Design the pinion for a servo's brushed motor. All heights are from the motor's front face.

The shaft is 2 mm across and ends at 4.6 mm. Its last 2.8 mm are knurled to 2.02 mm. A boss round the shaft, 6.35 mm across, stands 1.6 mm high. The wheel to be driven has 58 teeth of module 0.4, 20°, shifted by −0.4. Its axis is 14 mm away, and its teeth lie between 2.7 and 4.2 mm.

The motor is fitted with the pinion already on it, so the pinion has to pass through the boss's hole in the housing, which narrows to 6.25 mm at its closed end, 5.1 mm up. The motor turns at 13,000 rpm and stalls at 16 mN·m, often in both directions. It is greased at assembly. We make 10,000 servos a year with one of these in each.

Twelve teeth follow from the 14 mm centres. At 20° so small a pinion would be undercut, so the teeth are shifted out by 0.4 module. That makes it 5.92 mm across the tips, which still passes the 6.25 mm hole.

The bore is 2 mm and presses onto the 2.02 mm knurl, with a chamfer at the lower end to start it. About 1.06 mm of metal is left between bore and tooth roots to hold that press.

At stall the teeth carry 16 mN·m / 2.4 mm = 6.7 N, which brass takes easily. It is turned and reamed from bar, then hobbed.

The length is 2.5 mm. Set from 2.0 to 4.5 mm on the shaft, it clears the boss by 0.4 mm and overlaps the wheel at both sides, so a small error in pressing doesn't cost any tooth width.

The model, in CadQuery:

```python
"""Motor pinion. The origin is at its lower end, 2 mm above the motor's front face."""

from math import acos, cos, degrees, pi, radians, sin, tan
import cadquery as cq


class Teeth:
    """Involute teeth; shift and addendum in modules, backlash in mm off the tooth's thickness."""

    def __init__(self, module, count, shift, pressure=20, backlash=0.035, addendum=1):
        self.module = module
        self.count = count
        self.shift = shift
        self.pressure = pressure
        self.backlash = backlash
        self.addendum = addendum

    @property
    def tip_d(self):
        return self.module * (self.count + 2 * self.addendum + 2 * self.shift)

    @property
    def root_d(self):
        return self.module * (self.count - 2.5 + 2 * self.shift)

    @property
    def base_d(self):
        return self.module * self.count * cos(radians(self.pressure))

    def half_angle(self, d):
        """Half the angle that a tooth spans at diameter d, in degrees."""
        angle, there = radians(self.pressure), acos(min(self.base_d / d, 1))
        thickness = self.module * (pi / 2 + 2 * self.shift * tan(angle)) - self.backlash
        return degrees(thickness / (self.module * self.count) + tan(angle) - angle - tan(there) + there)


MOTOR_PINION = Teeth(0.4, 12, 0.4)
BREAK = 0.15  # chamfer on turned edges
MOTOR_PINION_L = 2.5
MOTOR_PINION_BORE = 2


def polar(d, angle):
    return d / 2 * cos(radians(angle)), d / 2 * sin(radians(angle))


def toothed(teeth, tip_d):
    """Outline of a gear with a tooth on +x, cut off at diameter tip_d."""
    root_d = teeth.root_d
    start_d, pitch = max(root_d, teeth.base_d), 360 / teeth.count
    steps = [start_d + (tip_d - start_d) * share for share in (0, 0.15, 0.4, 0.7, 1)]
    foot, crest = teeth.half_angle(start_d), teeth.half_angle(tip_d)
    outline = cq.Workplane("XY").moveTo(*polar(root_d, -foot))
    for k in range(teeth.count):
        mid = k * pitch
        rising = [polar(d, mid - teeth.half_angle(d)) for d in steps]
        falling = [polar(d, mid + teeth.half_angle(d)) for d in reversed(steps)]
        if start_d > root_d:
            outline = outline.lineTo(*rising[0])
        outline = (
            outline.spline(rising[1:], includeCurrent=True)
            .threePointArc(polar(tip_d, mid), polar(tip_d, mid + crest))
            .spline(falling[1:], includeCurrent=True)
        )
        if start_d > root_d:
            outline = outline.lineTo(*polar(root_d, mid + foot))
        outline = outline.threePointArc(polar(root_d, mid + pitch / 2), polar(root_d, mid + pitch - foot))
    return outline.close()


tip_d, bore, top = MOTOR_PINION.tip_d, MOTOR_PINION_BORE, MOTOR_PINION_L
half_section = [(bore, BREAK), (bore + 2 * BREAK, 0), (tip_d, 0), (tip_d, top - BREAK), (tip_d - 2 * BREAK, top), (bore, top)]
blank = (
    cq.Workplane("XZ")
    .polyline([(d / 2, z) for d, z in half_section])
    .close()
    .revolve(360, (0, 0, 0), (0, 1, 0))
)

result = blank.intersect(toothed(MOTOR_PINION, tip_d + 0.05).extrude(top))
```
